The port half of a survey drone's wing centre section is 700 mm long and needs its upper surface down to the chord plane, a four-digit section 12% thick with 2% parabolic camber, 548 mm in chord at the root and 541 mm at the outer end. Measured outboard and aft from the root leading edge, the starboard half meets it at 0 with 2.5 degrees of dihedral on each side; two motor-bearing ribs pass forward through the leading edge between 516.2 and 557.8 mm; and a rope guide stands up through the surface from 0 to 10 mm outboard, 198.5 to 215 mm aft, with a spar strip directly behind it. Ribs at most 267 mm apart and foam sheet support it against 0.9 kPa of suction from -40 to +40 C; weight matters greatly, 30 are needed a year, and metal moulds are too dear.

The surface is large, smoothly curved and well supported, so it can be very thin. I vacuum-form it in ABS over a simple mould, which suits 30 a year, then rout the edges and paint it.

The wall is 0.25 mm. The area is about 0.39 m², so the skin weighs about 0.1 kg, and each further 0.1 mm would add 41 g. Ribs and foam carry the suction.

The upper half is a piece of its own, open below, so it lifts off the mould. It runs from the leading edge to the trailing edge, where it stops just short of the chord plane to leave a bond line.

The root edge is trimmed to the dihedral's mitre, up to 2 mm outboard where the section is highest. A notch 44 mm wide and 12 mm deep clears the two ribs by 1.2 mm a side. The opening for the rope guide reaches 12.5 mm outboard and runs from 196 to 215 mm aft, so it ends at the spar strip. Corners have a 1.6 mm radius for a 3 mm cutter.

CAD program (FreeCAD, mm):

```python
"""Port centre skin upper. X runs outboard from the root, Y aft, Z up from the chord plane; the root leading edge is at Y = -45."""

import math
import FreeCAD as App
import Part
from FreeCAD import Vector

SKIN = 0.25
GLUE = 0.1  # bond line
PARTING = GLUE / 2
CORNER = 1.6
WING_KINK, PANEL_X = 2036, 700  # along the wing: start of the raked tip, transport joint
WING_Z, DIHEDRAL = 233, 2.5
WING_ROOT, WING_AT_KINK = (-45, 503), (148, 398)  # leading and trailing edge
WING_THICKNESS, WING_CAMBER = 0.12, 0.02
SPAR_Y = 175
CAP_W = 10
NACELLE_X = 537
BEARER_X = 20
BRIDLE_SLOT = (25, 19)


def steps(a, b, count):
    return [a + (b - a) * k / count for k in range(count + 1)]


def blend(a, b, t):
    return tuple(p + (q - p) * t for p, q in zip(a, b))


def wing_edges(x):
    t = x / WING_KINK
    return blend(WING_ROOT, WING_AT_KINK, t ** 4)[0], blend(WING_ROOT, WING_AT_KINK, t ** 3)[1]


def height(x, y, side):
    """From the chord plane to the outside: NACA four-digit thickness on a parabolic mean line. Side 0 leaves the camber out."""
    lead, trail = wing_edges(x)
    u = min(max((y - lead) / (trail - lead), 0), 1)
    half = 5 * WING_THICKNESS * (0.2969 * math.sqrt(u) - 0.126 * u - 0.3516 * u ** 2 + 0.2843 * u ** 3 - 0.1036 * u ** 4)
    return (trail - lead) * (half + side * 4 * WING_CAMBER * u * (1 - u))


def rise(x, y, side):
    return math.atan2(height(x, y, side) - height(x, y - 0.01, side), 0.01)


def room(x, y, side, inset):
    return height(x, y, side) - inset / math.cos(rise(x, y, side))


def runs_out(x, side, inset, left=0):
    """The place near the trailing edge where the room inside has closed to `left`."""
    a, b = sum(wing_edges(x)) / 2, wing_edges(x)[1]
    for _ in range(40):
        a, b = ((a + b) / 2, b) if room(x, (a + b) / 2, side, inset) > left else (a, (a + b) / 2)
    return a


def smooth(points):
    curve = Part.BSplineCurve()
    curve.interpolate(Points=points, Parameters=[float(k) for k in range(len(points))])
    return curve.toShape()


def foil(x, side, inset=0):
    """One side of the section at x; a skin runs from bond line to bond line."""
    lead = wing_edges(x)[0]
    end = runs_out(x, side, inset, PARTING)
    points = [Vector(x, lead + inset, side * PARTING)]
    for turn in steps(0, math.pi / 2, 14)[1:-1]:
        y = lead + (end - lead) * (1 - math.cos(turn))
        a = rise(x, y, side)
        points.append(Vector(x, y + inset * math.sin(a), side * (height(x, y, side) - inset * math.cos(a))))
    points.append(Vector(x, end, side * PARTING))
    return points


def closed(one, other):
    """Two runs of points, joined at both ends."""
    return Part.Wire([
        smooth(one),
        Part.makeLine(one[-1], other[-1]),
        smooth(other),
        Part.makeLine(other[0], one[0]),
    ])


CENTRE_STATIONS = steps(-3, PANEL_X - GLUE, 6)
CUT_Z = WING_Z + 30


def patch(x, y, r):
    """A cutter between two values on each axis, with round corners of radius r."""
    box = Part.makeBox(x[1] - x[0], y[1] - y[0], 2 * CUT_Z, Vector(x[0], y[0], -CUT_Z))
    return box.makeFillet(r, [e for e in box.Edges if e.BoundBox.ZLength > CUT_Z])


def about(middle, size):
    return middle - size / 2, middle + size / 2


def wide(size):
    return about(0, size)


NACELLE_GAP = about(NACELLE_X, 2 * BEARER_X + 4)


def centre_cuts(side):
    lead, trail = wing_edges(0)
    mitre = [(side * height(0, y, side) * math.tan(math.radians(DIHEDRAL)) + 0.15, y) for y in (lead + (trail - lead) * t ** 2 for t in steps(0, 1, 8))]
    outline = [(-20, lead - 20), (0.15, lead - 20), *mitre, (0.15, trail + 20), (-20, trail + 20), (-20, lead - 20)]
    root = Part.Face(Part.makePolygon([Vector(x, y, -CUT_Z) for x, y in outline]))
    return [
        root.extrude(Vector(0, 0, 2 * CUT_Z)),
        patch(NACELLE_GAP, (lead - 20, lead + 13), CORNER),  # behind the nacelle
        # the bridle leaves here
        patch(wide(BRIDLE_SLOT[0]), (SPAR_Y - CAP_W / 2 - BRIDLE_SLOT[1], SPAR_Y - CAP_W / 2), CORNER),
    ]


side = 1

sections = [closed(foil(x, side), foil(x, side, SKIN)) for x in CENTRE_STATIONS]
skin = Part.makeLoft(sections, True, False, False, 8)
for cutter in centre_cuts(side):
    skin = skin.cut(cutter)

result = skin
Part.show(result)
```
